Background: in an air hammer, a piston strikes the shank of a sliding anvil. This piece guides the shank in the front of the cylinder and lets the exhaust out past it. Sizes in mm from the cylinder's front face.
- Cylinder: 22 bore, 12.5 deep, ending at a shoulder where the bore becomes 20.
- Anvil: shank 10.95 across and 14 long, with a 0.8 root radius. Behind its wide head is a 15 mm boss that rests on this piece. It slides 7 forwards and must stay guided.
- Exhaust: at least 25 mm² from the 20 mm bore to the space round the boss.
- Users push with 100 N through the anvil, which is struck about 4,000 times a minute.
- It must stay put without a fastener that could shake loose.
- 6,000 a year.

Rubbing and hammering call for a hard piece, and a plain ring can be pressed in. I turn it from 42CrMo4, drill it, harden it to 52 HRC and grind it inside and out.

The outside is 22.035 mm, a 0.035 mm press in the 22 mm bore. It is 12.5 mm long, so it sits on the shoulder with its face flush, and the 100 N push goes straight into the cylinder.

The 11 mm bore gives the shank 0.05 mm of play. Its front edge has a 0.8 mm chamfer, which clears the anvil's root radius. With the anvil 7 mm forward, about 6 mm of shank is still guided.

Six 2.5 mm holes carry the exhaust, 29 mm² in all. On a 17.5 mm circle they lie between 15 and 20 mm: just outside the anvil's boss and just inside the cylinder's bore, so neither covers them. That leaves 2 mm of wall towards the shank.

CAD program (CadQuery, mm):

```python
"""Guide bush."""

import cadquery as cq

EDGE = 0.4
SHANK_D = 11
SHANK_ROOT = 0.8
GUIDE_D, GUIDE_L, GUIDE_TIGHT = 22, 12.5, 0.035
VENTS, VENT_D, VENT_CIRCLE = 6, 2.5, 17.5

outer = GUIDE_D + GUIDE_TIGHT
bush = (
    cq.Workplane("YZ")
    .circle(outer / 2)
    .circle(SHANK_D / 2)
    .extrude(GUIDE_L)
    .faces(">X")
    .edges(cq.selectors.RadiusNthSelector(-1))
    .chamfer(EDGE)
    .faces("<X")
    .edges(cq.selectors.RadiusNthSelector(0))
    .chamfer(SHANK_ROOT)
)
bush = (
    bush.copyWorkplane(cq.Workplane("YZ", origin=(GUIDE_L, 0, 0)))
    .polarArray(VENT_CIRCLE / 2, 0, 360, VENTS)
    .hole(VENT_D)
)

result = bush
```
